- Holds contacts and terminals of a 250 V limit switch.
- Datum (x, y, z), mm: switch's mounting centre, on its mounting face; y toward the rod.
- Earthed metal tray: x ±11.3, y -16.2 to 21.1, floor z 3; key 7.9x6.6x1.6 at y 14.85, play 0.05; M2 boss (0, -11.7, 6.8).
- Pin: 3 square, axis z 10.2, slides 2.1 toward -y; ears 5.6 wide, y 14 to 15.5. Its 2.9 spring seats at y -6.3.
- Contact carrier: 10x3 at y 5.25, underside z 6.55, moves 0.5 toward +y. Its contact bridge is 18.6 wide, underside z 8.2. Snap springs sweep x ±4, to y 9.5.
- Terminal strips, 0.8 thick: 6x6 pads under M3 screws, undersides (±7.5, -2, 13), (±7.5, 14, 17), the higher pair's corners beside the tangs cut 1 mm for creepage; legs 3.4 wide at y 3, 8; tangs 3 wide at y -6.1, 18.1.
- Lid: hooks at y 8.6 to 11.2, z 10.8.
- 0.5 N m per terminal; 4 mm creepage to tray.
- Damp air, -15 to 70 °C; 200,000 yearly.

One moulding guides the moving pieces and keeps live strips off an earthed tray. Glass-filled, flame-retardant PBT insulates, is stiff, and hardly swells in damp air.

- **Location:** a hollow of 8 x 6.7 mm drops over the key. The case stands on a lug under its screw and on a sole at the far end, with 0.25 mm clear between, so it cannot rock.
- **Pin:** the channel is 3.3 mm wide, 0.15 mm free a side. The ears' room is 3.6 mm long, which gives the 1.5 mm ears their 2.1 mm of travel.
- **Terminals:** slots 0.04 mm undersize grip the strips. Cheeks before and behind each pad take the screw's torque. On the wire's side they rise 0.7 mm beside 0.8 mm strip, so they clear it.
- **Creepage:** a shroud rises 1.6 mm above the higher pads' undersides, between their tangs and the tray.
- **Lid:** side recesses, 0.44 mm deep at their tops, leave ledges for its hooks.

Hollows underneath keep the walls thin.

The model, in build123d:

```python
"""Case."""

from build123d import *

SIDES = (-1, 1)
DRAFT, SLIM_DRAFT, EDGE_R, PLAY = 1, 0.6, 0.4, 0.1
RUNNING = 0.15  # a side, where moulded pieces guide
FAR = 60  # beyond every piece of the body
AXIS_Z = 10.2  # rod, plunger and pin above the mounting face
FLOOR_Z = 3
BLOCK_SCREW_Y, LUG_Z = -11.7, 6.8
SPIGOT_H = 1.3
PIVOT = 4.7  # the rod's pivot, from the end face of the switch's base
LEAD_IN = 0.3
DISC_T = 1.5
STROKE = PIVOT - DISC_T - SPIGOT_H
TERMINAL_X, NC_Y, NO_Y, NC_Z, NO_Z = 7.5, -2, 14, 13, 17  # screw axes, and the towers' tops
STRIP_T = 0.8
STRIP_R = 0.7
PAD = 6
LEG_W = 3.4
TANG_W = 3
LEG_Z, TANG_L, TANG_FREE = 5, 4.5, 1.15  # the leg's end; the tang's end and its slot's mouth under the pad
CONTACT_H = 0.8
GAP = 0.5  # at each of the two breaks
BRIDGE_Z = (-2, 4.1)
BRIDGE_T = 0.5
NC_FACE = 3.4
BRIDGE_Y = NC_FACE + 2 * CONTACT_H + BRIDGE_T / 2
NO_FACE = BRIDGE_Y + BRIDGE_T / 2 + 2 * CONTACT_H + GAP
TANG_REACH = PAD / 2 + STRIP_R + STRIP_T
PIN_W = 3
PIN_STROKE = STROKE + 0.2  # a knock on the rod's end is taken by the base, not by the block
CHANNEL = PIN_W / 2 + RUNNING
CARRIER_L = 3
SLED_X = 5
SLED_T = 1
STOP_X = 2.8
STOP_Y = (14, 15.5)
LEAF_W = 5
LEAF_Z = AXIS_Z - LEAF_W / 2 - RUNNING  # the carrier's floor
SHOULDER_Z = AXIS_Z + BRIDGE_Z[0]
SOCKET_Y = -6.3  # the reset spring's seat
CASE_X, CASE_Y, NOSE_X, NOSE_Y = 11, (-7.5, 19.5), 3.4, 20.8
SEAT_Z = AXIS_Z + CHANNEL
CHAMBER_X, CHAMBER_Y, CHAMBER_Z = 9.6, (NC_FACE - STRIP_T - STRIP_R, 10.2), SHOULDER_Z - 2 * PLAY
TOWER_X, WELL_W, WELL_Z, SLOT_GRIP = 4.3, 4.2, 4.4, 0.04  # wells for the screws' tips, and slots that grip the strips
CHEEK_H = 0.7  # cheeks at the pads' corners take the screws' torque, and stay under the clamped wire
SHROUD_H = 1.6  # a wall round each NO tang, toward the earthed base
SHROUD_Z = NO_Z + SHROUD_H
LOOP_X = 4.2  # the snap springs' loops swing free over a well
SOLE_Y, SOLE_H = NO_Y, 0.25  # the case stands on its lug and on a sole at its far end
HOLLOW_X, HOLLOW_Z, CASE_WALL = 4, 7.3, 1.3
HOLLOWS = [(CASE_Y[0] + CASE_WALL, CHAMBER_Y[0] - CASE_WALL), (CHAMBER_Y[1] + CASE_WALL, CASE_Y[1] - CASE_WALL)]
LUG_X, LUG_Y, LUG_CROWN, LUG_TOP, LUG_SEAT, LUG_BORE = 4.2, -14.6, 1.5, 9.8, 8, 4.6
LUG_HOLE = 2.3
LATCH_Y = (8.6, 11.2)
LATCH_Z = 10.8
BARB = 0.5
SLIT = 1
DECK_Z = 16.3


def block(x, y, z, r=0, draft=SLIM_DRAFT):
    """A block between two x and two y at the first z; it narrows toward the second."""
    with BuildPart() as part:
        with BuildSketch(Plane((sum(x) / 2, sum(y) / 2, z[0]), (1, 0, 0), (0, 0, z[1] - z[0]))) as plan:
            Rectangle(abs(x[1] - x[0]), abs(y[1] - y[0]))
            if r:
                fillet(plan.vertices(), r)
        extrude(amount=abs(z[1] - z[0]), taper=draft)
    return part.part


def about(half, middle=0):
    return middle - half, middle + half


NC, NO = (NC_Y, NC_Z, NC_FACE, 1), (NO_Y, NO_Z, NO_FACE, -1)


def latch_room(side):
    """The recess in the case's side, under the ledge that the lid's barb takes."""
    return block((side * (CASE_X - BARB - PLAY), side * FAR), (LATCH_Y[0] - SLIT / 2, LATCH_Y[1] + SLIT / 2), (0, LATCH_Z + PLAY))


sled = LEAF_Z - SLED_T - RUNNING
with BuildPart() as case:
    for z in (FLOOR_Z, SEAT_Z):
        add(block(about(CASE_X), CASE_Y, (LUG_Z, z), EDGE_R))
    add(block(about(FAR), (-FAR, SOLE_Y), (FLOOR_Z, FLOOR_Z + SOLE_H), draft=30), mode=Mode.SUBTRACT)
    add(block(about(NOSE_X), (NO_Y, NOSE_Y), (LUG_Z, SEAT_Z), 2 * EDGE_R))
    with BuildSketch(Plane.XY.offset(LUG_Z)):
        with BuildLine():
            Polyline((LUG_X, LUG_Y + LUG_CROWN), (LUG_X, SOCKET_Y), (-LUG_X, SOCKET_Y), (-LUG_X, LUG_Y + LUG_CROWN))
            ThreePointArc((-LUG_X, LUG_Y + LUG_CROWN), (0, LUG_Y), (LUG_X, LUG_Y + LUG_CROWN))
        make_face()
    extrude(amount=LUG_TOP - LUG_Z)
    with Locations((0, BLOCK_SCREW_Y, LUG_TOP)):
        CounterBoreHole(LUG_HOLE / 2, LUG_BORE / 2, LUG_TOP - LUG_SEAT)
    # rooms for bridge, pin, the pin's stop, the carrier and the snap springs
    add(block(about(CHAMBER_X), CHAMBER_Y, (SEAT_Z, CHAMBER_Z), EDGE_R), mode=Mode.SUBTRACT)
    add(block(about(CHANNEL), (SOCKET_Y, FAR), (SEAT_Z, AXIS_Z - CHANNEL)), mode=Mode.SUBTRACT)
    add(block(about(STOP_X + 2 * RUNNING), (STOP_Y[0] - PIN_STROKE, STOP_Y[1]), (SEAT_Z, AXIS_Z - CHANNEL)), mode=Mode.SUBTRACT)
    add(block(about(SLED_X + RUNNING), about((CARRIER_L + GAP) / 2 + RUNNING, BRIDGE_Y + GAP / 2), (CHAMBER_Z, sled)), mode=Mode.SUBTRACT)
    add(block(about(LOOP_X), (BRIDGE_Y, CHAMBER_Y[1]), (SEAT_Z, sled)), mode=Mode.SUBTRACT)
    for y in HOLLOWS:
        add(block(about(HOLLOW_X), y, (FLOOR_Z, HOLLOW_Z), EDGE_R, DRAFT), mode=Mode.SUBTRACT)
    add(block(about(SLED_X - CASE_WALL / 2), CHAMBER_Y, (FLOOR_Z, sled - CASE_WALL), EDGE_R, DRAFT), mode=Mode.SUBTRACT)
    for side in SIDES:
        x, tower = side * TERMINAL_X, (side * TOWER_X, side * CASE_X)
        # the towers, the shroud behind the NO pad, and a wall that shuts the chamber beside the NO leg
        add(block(tower, about(TANG_REACH, NC_Y), (LUG_Z, NC_Z + CHEEK_H), EDGE_R))
        add(block(tower, (NO_FACE + STRIP_T + STRIP_R, CASE_Y[1]), (LUG_Z, SHROUD_Z), EDGE_R))
        add(block((0, side * FAR), (NO_FACE, NO_Y), (SHROUD_Z, NO_Z + CHEEK_H)), mode=Mode.SUBTRACT)
        add(block((x + side * LEG_W / 2, side * CASE_X), (NO_FACE, NO_Y), (LUG_Z, DECK_Z)))
        for y, top, face, way in (NC, NO):
            # between the cheeks: room for pad, leg and tang
            for half, span, z in ((PAD, about((PAD + PLAY) / 2, y), top), (LEG_W / 2, (y, face), top), (LEG_W / 2, (face - way * (STRIP_T + STRIP_R), face + way * PLAY), CHAMBER_Z),
                                  (TANG_W / 2, (y - way * PAD / 2, y - way * (TANG_REACH + PLAY)), top - TANG_FREE)):
                add(block(about(half + RUNNING, x), span, (top + SHROUD_H, z)), mode=Mode.SUBTRACT)
            add(block(about(WELL_W / 2, x), about(WELL_W / 2, y), (top, WELL_Z), 2 * EDGE_R), mode=Mode.SUBTRACT)
            for wide, middle, z, end in ((LEG_W, face - way * STRIP_T / 2, CHAMBER_Z, LEG_Z), (TANG_W, y - way * (TANG_REACH - STRIP_T / 2), top - TANG_FREE, top - TANG_L)):
                add(block(about((wide - SLOT_GRIP) / 2, x), about((STRIP_T - SLOT_GRIP) / 2, middle), (z, end - 2 * PLAY), draft=0), mode=Mode.SUBTRACT)
            add(block(about(LEG_W / 2 + PLAY, x), about(STRIP_T / 2 + LEAD_IN, face - way * STRIP_T / 2), (CHAMBER_Z, CHAMBER_Z - 2 * LEAD_IN), draft=30), mode=Mode.SUBTRACT)
        add(latch_room(side), mode=Mode.SUBTRACT)

result = case.part
```
